A vacuum gauge's pointer shaft needs a light torque, always in the same direction, to keep one set of gear flanks in touch: at least 0.015 N·mm at rest and at most 0.04 N·mm after the shaft has turned 265°. The spring's inner end is held on a collet 4.6 mm across, in a seat 0.8 mm wide, and its outer end in a 1.2 mm cross hole through a 4 mm pillar, 11.2 mm from the shaft's axis; the hole's own axis passes the shaft's at 8.35 mm. The coils have 9.2 mm of radius before they meet the pillar and must not rub on each other, in air at -20 to 50 °C; the yearly need is 30,000.

The torque must stay small over most of a turn, which calls for a long, thin strip. I use phosphor bronze, 0.05 × 0.8 mm, in seven and a half turns with a straight leg, 252 mm in all. The first half coil is held on the collet, and the last 5 mm of the leg in and beyond the pillar, so 240 mm is free to bend. Its rate is 110,000 × 0.8 × 0.05³ / 12 / 240 = 0.0038 N·mm/rad.

The strip is coiled three quarters of a turn tighter than it sits. That gives 0.018 N·mm at rest and 0.036 N·mm after 265° more. Half the length would double both and pass the limit.

At full travel the strip bends at 0.036 / (0.8 × 0.05² / 6) = 108 MPa, low for hard bronze.

The outermost coil has a radius of 7.95 mm, inside the 9.2 mm allowed. Gaps of 0.75 mm give the coils room to shift as they open; that they stay apart at full travel is to be tested. The 10.5 mm leg runs straight through the pillar's hole.

The model, in OpenSCAD:

```openscad
// Hairspring. Half coils about two centres, running counterclockwise outward, then a straight leg.

$fn = 240;

COLLET_D = 4.6;
HAIR_T = 0.05;
HAIR_W = 0.8;
HAIR_PITCH = 0.8;
HAIR_TURNS = 7;
HAIR_LEG = 10.5;
HAIR_RADII = [for (k = [0 : 2 * HAIR_TURNS]) (COLLET_D + HAIR_T + k * HAIR_PITCH) / 2];  // half coils

// One side of the strip, at a distance d outward from its centre line
function side(d) =
    let (steps = $fn / 2, end = HAIR_RADII[2 * HAIR_TURNS] + d)
    concat(
        [for (k = [0 : 2 * HAIR_TURNS], i = [0 : steps - 1])
            let (r = HAIR_RADII[k] + d, a = 180 * (k % 2) - 90 + 180 * i / steps)
            [r * cos(a), r * sin(a) - (k % 2) * HAIR_PITCH / 2]],
        [[0, end], [-HAIR_LEG, end]]
    );

function reversed(points) = [for (i = [len(points) - 1 : -1 : 0]) points[i]];

module spring() {
    linear_extrude(height = HAIR_W, center = true)
        polygon(concat(side(HAIR_T / 2), reversed(side(-HAIR_T / 2))));
}

spring();
```
